When a servo motor loses power, springs squeeze this part between two flat steel faces and it holds the shaft.
- Hold at least 1.3 N m with 166 N of spring force, even after the surface has glazed.
- It is driven by a square hub, 20 mm across flats with 2.5 corner radii, and must float along it.
- Three posts of 5 diameter stand round it on a 42 circle.
- One steel face has a 28 bore, the other 16.5; both reach 49 outside.
- Fixed plate to magnet pole: 6.65. The moving steel plate takes 3 of this, and the released brake needs 0.15 of free travel.
- Dry, up to about 126 °C. It normally closes at standstill, but an emergency stop or a power cut closes it on a shaft that may turn at 6000 rpm.
- 30,000 a year.

The part is a phenolic friction compound, bakelite filled as a brake lining, with at least 0.35 on steel. It is pressed hot in a closed mould, which also forms the square hole.

The posts leave a circle of 37, so the disc is 36. Only a raised ring from 30 to 35.8 rubs on each side. This puts the force at a mean radius of 16.5: two faces hold 166 × 2 × 0.35 × 0.0165 = 1.9 N m, and 1.37 if friction falls to 0.25. The pressure is 166/300 = 0.55 MPa.

A stop from 6000 rpm starts rubbing at 628 × 0.0165 = 10.4 m/s. The rotor alone brings about 6 J, which warms the two steel plates by less than 1 °C. The driven load adds its own energy, which is not given here: how many such stops the lining bears, and with what load, is still to be tested.

The thickness follows from the gap: 6.65 − 3 − 0.15 = 3.5. Moulding alone cannot hold that closely enough, so both rings are faced afterwards. They stand 0.3 above the web, and the tool touches nothing else.

The hole is 20.15 square, so the disc slides on the hub. From its corners 4.8 mm remain to the rim.

The part in build123d (millimetres):

```python
"""Friction disc."""

from build123d import *

DISC_D, DISC_T, DISC_PLAY, LINING_ID, LINING_RISE = 36, 3.5, 0.15, 30, 0.3
HUB_SQUARE = 20
HUB_R = 2.5


def half_section(points):
    """The section of a round piece, from (radius, z) corners."""
    with BuildSketch(Plane.XZ) as section:
        with BuildLine():
            Polyline(*points, close=True)
        make_face()
    return section.sketch


stock = 0

ring, rim, web = LINING_ID / 2, DISC_D / 2, DISC_T - LINING_RISE
with BuildPart() as disc:
    revolve(half_section([(0, LINING_RISE), (ring - LINING_RISE, LINING_RISE), (ring + stock, -stock), (rim - 0.1, -stock), (rim, DISC_T / 2), (rim - 0.1, DISC_T + stock),
                          (ring + stock, DISC_T + stock), (ring - LINING_RISE, web), (0, web)]), Axis.Z)
    with BuildSketch():
        RectangleRounded(HUB_SQUARE + DISC_PLAY, HUB_SQUARE + DISC_PLAY, HUB_R, rotation=45)
    extrude(amount=DISC_T, mode=Mode.SUBTRACT)

result = disc.part
```
